A pool robot has a roller axle across its front and another across its rear. Each is 8 mm thick, not driven, and needs holding at its middle. Design that holder, 8,000 a year.

Datum: the robot's middle plane is x 0, y runs outward from its centre, z up from the ground. The axle's centre is at y 170, z 55. Rollers turn on it from x ±8.5 outward. They are up to 81 mm across there, and 110 mm from x ±24. The body's end wall faces the axle at y 108 at height 124, leaning inward by 0.55 degrees on the way down. A shelf juts out from the wall above the holder, its underside at z 124, as far as y 146. M4 bolts come through the wall at x ±14.5, z 58 and 104, 12 mm long with their heads inside.

Standing on land, the wet robot puts 35 N upward on the axle here; allow 150 N for a hard set-down. Sand and pool water are always present.

Between the rollers there are 17 mm, so the arm is 16 mm wide and leaves 0.5 mm a side. Acetal is right for that place: it stays true in water and is slippery if a roller touches it. Moulding suits 8,000 pieces.

A solid arm would sink and cool slowly. I core it from both sides to a 3 mm web inside a rim, with a 14 mm boss round the axle. The bore is 8.12 mm at its middle and flares at both ends, so the axle finds its way in.

The foot is 40 mm wide, which stays clear of the large part of the rollers at x 24, and its back follows the wall's lean. The 150 N acts 62 mm from the wall. Over bolt rows 46 mm apart that is 9,300 / 46 = 202 N, or 101 N for each bolt. A slide forms the foot's back and its holes. The nose carries a small bead with a drilled dimple at each end.

The part in build123d (millimetres):

```python
"""Central support. Carries the axle's middle. x runs from the wall to the roller, y up and z across the robot: the brief's y, z and x."""

import math
from build123d import *

DRAFT = 0.6  # degrees on mouldings
THIN = 2.5  # the arm's rim
CLEAR_M4 = 4.5
FOAM_D = 110
ROLLER_Y, ROLLER_Z = 170, FOAM_D / 2  # the rear rollers are as the front ones
SHAFT_D = 8
BODY_Y = 108
BODY_IN_Y = 103.8
BODY_PARTING = 124
SUPPORT_W, SUPPORT_BACK, SUPPORT_NOSE = 16, 110.8, 17
SUPPORT_BOLTS = [(x, z) for x in (14.5, -14.5) for z in (58, 104)]


def lean(length, angle=DRAFT):
    """How far a drafted face moves over a length."""
    return abs(length) * math.tan(math.radians(angle))


def polar(r, angle):
    return r * math.cos(math.radians(angle)), r * math.sin(math.radians(angle))


def wraps(circles):
    """For each circle (x, y, r) of an outline that runs anticlockwise round them, the angles at which it arrives and leaves. r is negative in a hollow."""
    ways = [math.degrees(math.atan2(b[1] - a[1], b[0] - a[0]) - math.acos((a[2] - b[2]) / math.dist(a[:2], b[:2]))) for a, b in zip(circles, circles[1:] + circles[:1])]
    return [(a, a + (b - a) % 360 if c[2] > 0 else a - (a - b) % 360) for c, a, b in zip(circles, ways[-1:] + ways, ways)]


def outline(circles, inset=0, z=0):
    """Arcs and tangents round the circles, set in by inset, at height z."""
    arcs = [[Vector(x, y, z) + Vector(*polar(r - inset, t)) for t in (a, (a + b) / 2, b)] for (x, y, r), (a, b) in zip(circles, wraps(circles))]
    return Wire([e for p, q in zip(arcs, arcs[1:] + arcs[:1]) for e in (Edge.make_three_point_arc(*p), Edge.make_line(p[2], q[0]))])


def shifted(points, by, closed=False):
    """A chain of corners moved to its left; by is one distance, or one for each corner."""
    moved, n = [], len(points)
    for k, (x, y) in enumerate(points):
        legs = [(points[j % n], points[(j + 1) % n]) for j in (k - 1, k) if closed or 0 <= j < n - 1]
        left = [Vector(a[1] - b[1], b[0] - a[0]).normalized() for a, b in legs]
        way = (left[0] + left[-1]) * ((by[k] if isinstance(by, list) else by) / (1 + left[0].dot(left[-1])))
        moved.append((x + way.X, y + way.Y))
    return moved


def block(circles, z0, z1, inset=0, draft=DRAFT, edge=0):
    """The outline drawn from z0 to z1 with draft, its far edge rounded."""
    solid = Solid.make_loft([outline(circles, inset, z0), outline(circles, inset + lean(z1 - z0, draft), z1)], ruled=True)
    return solid.fillet(edge, solid.edges().group_by(Axis.Z)[-1 if z1 > z0 else 0]) if edge else solid


def pad(circles, z0, z1, inset=0, draft=DRAFT, edge=0, mode=Mode.ADD):
    add(block(circles, z0, z1, inset, draft, edge), mode=mode)


def pocket(circles, z0, z1, inset=0, draft=DRAFT, edge=0):
    pad(circles, z0, z1, inset, draft, edge, Mode.SUBTRACT)


def prism(points, z0, z1, draft=DRAFT, mode=Mode.ADD):
    """An anticlockwise polygon drawn from z0 to z1 with draft."""
    a, b = ([(x, y, z) for x, y in shifted(points, lean(z - z0, draft), True)] for z in (z0, z1))
    add(Solid(Shell([Face(Wire.make_polygon(face)) for face in [a, b, *((a[k - 1], a[k], b[k], b[k - 1]) for k in range(len(a)))]])), mode=mode)


def turned(profile, mode=Mode.ADD):
    """A profile of (radius, z) corners, revolved about z."""
    add(Solid.revolve(Face(Wire.make_polygon([(r, 0, z) for r, z in profile])), 360, Axis.Z), mode=mode)


def boss(d, z0, z1, draft=DRAFT, mode=Mode.ADD):
    """A round boss, d across at its root z0."""
    turned([(0, z0), (d / 2, z0), (d / 2 - lean(z1 - z0, draft), z1), (0, z1)], mode)


def bore(d, z0, z1, draft=0):
    """A hole, d across at its mouth z0."""
    boss(d, z0, z1, draft, Mode.SUBTRACT)


def wall_y(z, inner=False):
    """The body's front or rear wall at a height."""
    return BODY_IN_Y + lean(z - BODY_PARTING, 0.55) if inner else BODY_Y - lean(z - BODY_PARTING, 0.55)


SUPPORT_DIMPLES = [Location(Plane((y + u, z + v, 0), z_dir=(u, v, 0))) for y, z, (u, v) in ((ROLLER_Y, ROLLER_Z, polar(SUPPORT_NOSE, 3)), (157, 113, polar(7, 60)))]
DIMPLE_D, DIMPLE_DEPTH = 6, 0.6
drilled = True

side = [(ROLLER_Y, ROLLER_Z, SUPPORT_NOSE), (157, 113, 7), (113, 116, 4), (113, 46, 4)]
half, low, high = SUPPORT_W / 2, 40, 121
with BuildPart() as support:
    for s in (1, -1):
        pad(side, 0, s * half, draft=1)
        pocket(side, s * half, s * 1.5, THIN, 1)
        with Locations((ROLLER_Y, ROLLER_Z)):
            boss(SHAFT_D + 6, 0, s * half)
        prism([(180.5, 62), (188, 62), (167.5, 108), (163, 108)], 0, s * 1.5, 1)  # bead on its nose
        prism([(BODY_Y - 2, low), (SUPPORT_BACK + lean(14.5), low), (SUPPORT_BACK + lean(14.5), high), (BODY_Y - 2, high)], 0, s * 20)  # foot
    prism([(BODY_Y - 5, 30), (wall_y(30), 30), (wall_y(BODY_PARTING), BODY_PARTING), (BODY_Y - 5, BODY_PARTING)], -25, 25, 0, Mode.SUBTRACT)
    with Locations((ROLLER_Y, ROLLER_Z)):
        turned([(0, -half), (4.6, -half), (4.14, 0.5 - half), (4.06, 0), (4.14, half - 0.5), (4.6, half), (0, half)], Mode.SUBTRACT)
    with Locations(*[Pos(0, z, x) * Rot(0, 90, 0) for x, z in SUPPORT_BOLTS]):
        bore(CLEAR_M4, BODY_Y - 3, SUPPORT_BACK + 1)
    if drilled:
        with Locations(*SUPPORT_DIMPLES):  # at each end of the bead
            turned([(0, 2), (DIMPLE_D / 2, 2), (DIMPLE_D / 2, -DIMPLE_DEPTH), (0, -DIMPLE_DEPTH - lean(DIMPLE_D / 2, 31))], Mode.SUBTRACT)

result = support.part
```
